Pupils join building-block beams into a ball fork and take them apart again. Each joint needs a pin that holds two beams face to face.

- Each beam is 7.9 mm thick. Its bore is 4.9 mm at the narrowest, near mid-thickness, and about 5.0 mm at the faces.
- Both faces have counterbores, 6.2 mm wide and 0.8 mm deep.
- Nothing may stand out beyond the outer faces.
- A pupil pushes the pin in with no more than about 20 N.
- It must hold 18 N of pull between the beams, yet come out by hand, many times over.
- It should not rattle or turn loosely.
- The mould may have two slides at most.
- 200,000 a year.

Repeated snapping in and out needs a springy, slippery plastic, so the pin is moulded in acetal. It is 15.7 mm long, just under two beam thicknesses. A collar 5.9 mm wide and 1.5 mm long sits in the two counterbores where the beams meet and sets the depth.

Each end is split by a slot 2 mm wide and 6.6 mm deep. The legs have lips 5.5 mm across that spring out into the far counterbore. To pass the 4.9 mm bore each leg gives (5.5 - 4.9) / 2 = 0.3 mm, at an estimated strain of 1.8%. The lips fade out toward the slot, so that this movement is enough. A short ramp behind each lip lets it slip out again. I expect 15 N to push in and 25 N to pull out, both to be tested.

A small rib on each leg, 4.98 mm across, rubs in the bore and stops rattle. The mould parts along the pin, and two slides form the hollow centre.

The model, in CadQuery:

```python
"""Friction pin. The split ends rub in the bores with a rib each, and spring out into the far counterbores; a ramp behind each lip lets it pull out again."""

import math
import cadquery as cq

DRAFT = 0.5
LEAN = math.tan(math.radians(DRAFT))
PIN_D, PIN_BORE_D, PIN_HALF, PIN_COLLAR_D, PIN_COLLAR_H = 4.8, 3.1, 7.85, 5.9, 1.5
PIN_LIP_D, PIN_LIP_H, PIN_LIP_RAMP, PIN_LIP_LAND, PIN_SLOT_W, PIN_SLOT_L = 5.5, 0.75, 0.25, 0.1, 2, 6.6
PIN_RIB_D, PIN_RIB_W, PIN_RIB_L = 4.98, 0.8, 4.5


def level(z):
    return cq.Workplane("XY", origin=(0, 0, z))


r, lip, collar = PIN_D / 2, PIN_HALF - PIN_LIP_H, PIN_COLLAR_H / 2
crest = lip + PIN_LIP_RAMP
pin = (
    cq.Workplane("XZ")
    .polyline([(0, collar), (r, collar), (r, lip), (PIN_LIP_D / 2, crest), (PIN_LIP_D / 2, crest + PIN_LIP_LAND), (r, PIN_HALF), (0, PIN_HALF)])
    .close()
    .revolve(360, (0, 0, 0), (0, 1, 0))
)
# each lip fades out toward the slot, so that it passes the bore when its leg gives 0.3
pin = pin.intersect(level(0).slot2D(PIN_LIP_D + 0.02, PIN_D + 0.02).extrude(PIN_HALF))

ribs = (
    level(collar).circle(PIN_RIB_D / 2).extrude(PIN_RIB_L)
    .intersect(level(collar).rect(PIN_COLLAR_D, PIN_RIB_W).extrude(PIN_RIB_L))
)
bore = cq.Workplane(obj=cq.Solid.makeCone(PIN_BORE_D / 2 - PIN_HALF * LEAN, PIN_BORE_D / 2, PIN_HALF))
slot = (
    cq.Workplane("XZ")
    .center(0, PIN_HALF)
    .slot2D(2 * PIN_SLOT_L, PIN_SLOT_W, 90)
    .extrude(PIN_D, both=True)
)
pin = (
    pin.union(ribs)
    .union(level(0).circle(PIN_COLLAR_D / 2).extrude(collar))
    .cut(bore)
    .cut(slot)
    .mirror("XY", union=True)
)

result = pin
```
